- One long side member of a welded machine bed that carries a robot.
- Datum: one end of the member, at its lower outer edge. x runs along it, z up.
- Closing plates are welded to both ends, at x = 0 and x = 1,150 mm.
- Feet 132 mm long lie under its outer half, centred at x = -10, 650 and 1,025 mm.
- Machine pads rest on top at z = 100 mm.
- Cross members are cut to reach its inner side, which may lie up to 120 mm from the outer one.
- Robot load: 5 kN downward anywhere from x = 600 mm to the far end.
- Lifting: 4 kN upward at x = 7 and 642 mm, 40 mm outside the outer side.
- 120 a year.

Two loads matter: the robot's weight on the overhang past the last foot, and the lifting force, which acts beside the member and twists it.

Twist calls for a closed section. I take square tube of S235, 100 × 100 × 4 mm, which also gives the height of 100 mm without packing. Lifting puts in 4 kN × 90 mm = 360 N·m about the tube's middle. The shear is 360,000 / (2 × 96² × 4) = 5 MPa. An open channel would twist far more.

At the end, 5 kN acts 125 mm past the middle of the last foot. That is 625 N·m on a section modulus of about 45 cm³, or 14 MPa. The low stress keeps the bed stiff under the robot.

The tube is sawn square at 1,150 mm. Flat ends suit the closing plates, and flat sides let the cross members be welded on without shaping.

CAD program (OpenSCAD, mm):

```openscad
// Near rail. The x axis is the tube's middle line; the brief's datum, the lower outer edge, lies at y = 50, z = -50.

$fn = 96;

TUBE = 100;
TUBE_WALL = 4;
TUBE_R = 8;
BED_NOTCH = 170;
BED_FAR = 1330;
END_CAP_T = 5;
NEAR_RAIL = BED_FAR - BED_NOTCH - 2 * END_CAP_T;

module rounded_square(w, h, r) {
    offset(r = r)
        square([w - 2 * r, h - 2 * r], center = true);
}

// Box tube along x.
module sawn(w, h, wall, r, length) {
    rotate([90, 0, 90])
        linear_extrude(length)
            difference() {
                rounded_square(w, h, r);
                rounded_square(w - 2 * wall, h - 2 * wall, r - wall);
            }
}

sawn(TUBE, TUBE, TUBE_WALL, TUBE_R, NEAR_RAIL);
```
